Two side plates form a mast behind a drone's laser scanner, carrying about 40 g of aerials and compass. One shape serves left and right.

Datum: x forward from the scanner's axis, height from the ground. The plates' middle planes lie 36 mm either side of the axis.
- Top deck: 1.5 mm sheet at heights 171–172.5, already slotted for the plate from its rear edge (x = -52) to x = -28.
- Shelf: 1.5 mm thick, underside at 280, with a 14 mm tenon centred at x = -27.
- Cross brace: 1.5 mm thick at x = -63, with 6 mm tenons centred at heights 199 and 255. All tenons have 0.8 mm root fillets.
- Ties 2.5 mm wide hold a radio, an aerial tube and a lead along the rear, at x = -67.5 and heights 179.5, 202, 231 and 259.
- The scanner's foot reaches 30 mm to each side, up to height 200. At height 217 the plate must stay within 45 degrees of straight aft.
- Nothing magnetic near the compass. 200 a year.

The scanner's blind sector decides the outline. The plate grips the deck beside the scanner, sweeps back, rises behind it and comes forward again above. At beam height its front edge is near x = -50, about 36 degrees off straight aft, so the laser never sees it.

It is 1.5 mm phenolic laminate, routed: non-magnetic and about 20 mm wide in the upright part. A slot from the front edge back to x = -28 meets the deck's own slot, so the two halve together and glue holds them without brackets.

Slots for shelf and brace are 1.8 mm wide. Their straight part is 1.6 mm longer than the tenon, so that the tenon's root fillets can enter. Four slots of 4.6 x 1.8 mm take the ties. The upper end runs out into a 19 mm eye with a 10.5 mm hole. Nothing is handed, so one shape fits both sides.

The model, in build123d:

```python
"""Mast cheek. x runs to the nose, y is the height."""

import math
from build123d import *

THIN = 1.5
SLOT_PLAY = 0.3
ROOT_R = 0.8  # least inside radius that the router leaves
NOTCH_PITCH = 8
TOWER_HOLE_Z = 111
CLIP_DROP = 4  # from a deck's underside to the screw of its clip
DECK_Z = [TOWER_HOLE_Z + CLIP_DROP + NOTCH_PITCH * k for k in (1, 5, 7)]
CHEEK_REAR = -74
CHEEK_FRONT = -4
HALVING_X = -28
EYE_AT, EYE_D, EYE_HOLE = (3, 287), 19, 10.5
CHEEK = [(0, 294), (-21, 288, 6), (-28, 289, 4), (-33, 286.5, 6), (-62, 280, 20), (CHEEK_REAR, 260, 25), (CHEEK_REAR, 210, 100), (-71.5, 176, 30), (-62, 158, 4),
         (-9, 158, 3), (CHEEK_FRONT, 164, 3), (CHEEK_FRONT, 177, 2), (-15, 181.5, 4), (-36, 181.5, 3), (-39, 194, 20), (-48, 210, 30), (-54, 228, 40),
         (-56, 263, 14), (0, 278.5)]
BRACE_X = -63
BRACE_TENONS = (199, 255)
BRACE_TENON = 6
SHELF_Z = 280
SHELF_TENON_X = -27
SHELF_TENON = 14
TIE_X = -67.5
TIE_SLOT = (1.8, 4.6)
TUBE_TIES = [231, 259]
RECEIVER_TIES = [179.5, 202]


def nearest(sketch, *points):
    return [sketch.vertices().sort_by_distance((*p, 0))[0] for p in points]


def outline(corners):
    """A polygon through (x, y), or (x, y, radius) where the corner is rounded."""
    area = sum(a[0] * b[1] - b[0] * a[1] for a, b in zip(corners, corners[1:] + corners[:1]))
    with BuildSketch() as shape:
        Polygon(*[c[:2] for c in (corners if area > 0 else corners[::-1])], align=None)
        for x, y, radius in (c for c in corners if len(c) == 3):
            fillet(nearest(shape, (x, y)), radius)
    return shape.sketch


def mortise(tenon, thickness):
    """A round-ended slot along x that takes a square tenon."""
    with BuildSketch() as slot:
        SlotCenterToCenter(tenon, thickness + SLOT_PLAY)
    return slot.sketch


with BuildPart() as cheek:
    with BuildSketch() as side:
        add(outline(CHEEK))
        with Locations(EYE_AT):
            Circle(EYE_D / 2)
        fillet([v for v in side.vertices() if abs(math.dist((v.X, v.Y), EYE_AT) - EYE_D / 2) < 1e-4 and v.X < EYE_AT[0]], 2)
        with Locations((CHEEK_FRONT, DECK_Z[2] + THIN / 2)):  # halving slot for the top deck
            add(mortise(2 * (CHEEK_FRONT - HALVING_X), THIN), mode=Mode.SUBTRACT)
        with Locations((SHELF_TENON_X, SHELF_Z + THIN / 2)):
            add(mortise(SHELF_TENON + 2 * ROOT_R, THIN), mode=Mode.SUBTRACT)
        with Locations(*[(BRACE_X, z) for z in BRACE_TENONS]):
            add(mortise(BRACE_TENON + 2 * ROOT_R, THIN), rotation=90, mode=Mode.SUBTRACT)
        with Locations(*[(TIE_X, z) for z in TUBE_TIES + RECEIVER_TIES]):
            SlotOverall(TIE_SLOT[1], TIE_SLOT[0], rotation=90, mode=Mode.SUBTRACT)
    extrude(amount=THIN)
    with Locations(EYE_AT):
        Hole(EYE_HOLE / 2)

result = cheek.part
```
